Please design the visible plate of a one-gang wall switch for dry rooms, 200,000 a year, ivory and self-extinguishing. It must be 70 x 120 mm to match neighbouring plates, and show no fastenings.

Datum: plate centre on the wall face, z outwards, in mm.

- The parts that show through it fill x ±21.3, y −45.4 to 45.5.
- It mounts on a sub-plate of 66.6 x 116.6, front at z 3.1. Behind z 1.4 this steps in to 65.4 x 115.4. Four springy noses, 9 wide, lie at x ±18 on its top and bottom edges. Their outer faces are at y ±58.47 and their undersides at z 1.4.
- Two ribs at x ±25.8 support the plate from behind at z 6.5.
- Screw heads at y ±50.5 reach z 6.4.

An electrician must be able to lift it off from below with a flat blade, and press it back on, without damage.

The plate is seen, pressed on and prised off, so I mould it in ABS V0 with the show face in a polished cavity and the gate at the lower edge. The face is 1.5 mm thick, from the ribs at z 6.5 to z 8, which also clears the screw heads by 0.1 mm.

The opening is 43.5 x 91.6 mm, which leaves about 0.3 mm or more round the parts inside. A collar runs back from it to z 4.5 and stiffens its edge. The long sides are bevelled 3 mm across and 3.5 mm down, and rounded.

Four beads, 8 mm wide and 0.3 mm high, catch under the noses. Their holding faces slope at 45°, so the plate pulls off again, and the low beads strip off the mould core without slides. An 8 mm notch in the lower edge takes the blade.

The model, in FreeCAD:

```python
"""Cover plate."""

import math

import FreeCAD as App
import Part
from FreeCAD import Vector

WALL = 1.2
DRAFT = 0.6
RAMP = 45  # the holding face of a snap that pulls off again
PLATE_W, PLATE_H, PLATE_BACK, PLATE_TOP, PLATE_WALL = 70, 120, 0.2, 8, 1.5
BEVEL_W, BEVEL_H, OPENING_W, OPENING_H, COLLAR_Z = 3, 3.5, 43.5, 91.6, 4.5
SNAP_X = 18
SNAP_Z = 1.4
BEAD = 0.3
BEAD_W = 8
PRY_W = 8
PRY_Z = 1.5

ORIGIN = Vector(0, 0, 0)
Z_AXIS = Vector(0, 0, 1)


def prism(points, y):
    """A closed XZ profile extruded to length y, centred on the XZ plane."""
    corners = [Vector(px, -y / 2, pz) for px, pz in points]
    return Part.Face(Part.makePolygon(corners + corners[:1])).extrude(Vector(0, y, 0))


def wedge(x, y, z, draft=DRAFT):
    """A block x wide at z[0] whose two X sides lean in towards z[1]; its Y ends are upright."""
    inset = abs(z[1] - z[0]) * math.tan(math.radians(draft))
    return prism([(-x / 2, z[0]), (x / 2, z[0]), (x / 2 - inset, z[1]), (-x / 2 + inset, z[1])], y)


def pad(x, y, z, r, draft=DRAFT):
    """A rectangle with corners r at z[0], extruded down to z[1] with draft."""
    height = z[0] - z[1]
    inset = height * math.tan(math.radians(draft))
    parts = [wedge(y, x - 2 * r, z, draft).rotated(ORIGIN, Z_AXIS, 90)]
    for angle, sx, sy in ((0, 1, 1), (90, -1, 1), (180, -1, -1), (270, 1, -1)):
        centre = Vector(sx * (x / 2 - r), sy * (y / 2 - r), z[1])
        corner = Part.makeCone(r - inset, r, height, centre, Z_AXIS, 90)
        parts.append(corner.rotated(centre, Z_AXIS, angle))
    return wedge(x, y - 2 * r, z, draft).multiFuse(parts).removeSplitter()


def bevelled(x, y, z, bevel_w, bevel_h, draft=1):
    """A drafted block whose long top edges are bevelled, bevel_w across the top and bevel_h down the side."""
    a = math.radians(draft)
    edge = x / 2 - (z[1] - z[0]) * math.tan(a)
    half = [
        (x / 2, z[0]),
        (edge + bevel_h * math.sin(a), z[1] - bevel_h * math.cos(a)),
        (edge - bevel_w, z[1]),
    ]
    profile = half + [(-px, pz) for px, pz in reversed(half)]
    block = prism(profile, 2 * y)
    return block.common(wedge(y, x + 20, z, draft).rotated(ORIGIN, Z_AXIS, 90))


def upper_edges(shape):
    """All edges but those around the open back."""
    return [e for e in shape.Edges if e.CenterOfMass.z > PLATE_BACK + 0.01]


plate = bevelled(PLATE_W, PLATE_H, (PLATE_BACK, PLATE_TOP), BEVEL_W, BEVEL_H)
plate = plate.makeFillet(3, [e for e in upper_edges(plate) if e.Length > PLATE_W])
plate = plate.makeFillet(1, [e for e in upper_edges(plate) if abs(e.CenterOfMass.y) > PLATE_H / 2 - 1])

room = bevelled(
    PLATE_W - 2 * PLATE_WALL,
    PLATE_H - 2 * PLATE_WALL,
    (PLATE_BACK, PLATE_TOP - PLATE_WALL),
    BEVEL_W - 0.7,
    BEVEL_H - 0.8,
)
room = room.makeFillet(0.5, upper_edges(room))
plate = plate.cut(room)

plate = plate.fuse(pad(OPENING_W + 2 * WALL, OPENING_H + 2 * WALL, (PLATE_TOP - PLATE_WALL, COLLAR_Z), r=2))
plate = plate.cut(pad(OPENING_W, OPENING_H, (PLATE_TOP, COLLAR_Z), r=1)).removeSplitter()
rim = App.BoundBox(
    -OPENING_W / 2 - 1, -OPENING_H / 2 - 1, PLATE_TOP - 0.1,
    OPENING_W / 2 + 1, OPENING_H / 2 + 1, PLATE_TOP + 0.1,
)
plate = plate.makeFillet(0.3, [e for e in plate.Edges if rim.isInside(e.CenterOfMass)])

# ramped beads that catch under the sub-plate's noses
tip, foot = -BEAD * math.tan(math.radians(RAMP)), PLATE_BACK - SNAP_Z
profile = [(BEAD, -tip), (-BEAD, tip), (-BEAD, tip - 0.15), (0.2, foot), (BEAD, foot), (BEAD, -tip)]
bead = Part.Face(Part.makePolygon([Vector(-BEAD_W / 2, py, pz) for py, pz in profile]))
bead = bead.extrude(Vector(BEAD_W, 0, 0))
for x in (-SNAP_X, SNAP_X):
    snap = bead.translated(Vector(x, PLATE_H / 2 - PLATE_WALL, SNAP_Z))
    plate = plate.fuse(snap).fuse(snap.rotated(ORIGIN, Z_AXIS, 180))

# pry notch
plate = plate.cut(wedge(PRY_W, 4, (PLATE_BACK, PRY_Z)).translated(Vector(0, -PLATE_H / 2, 0)))

result = plate.removeSplitter()
Part.show(result)
```
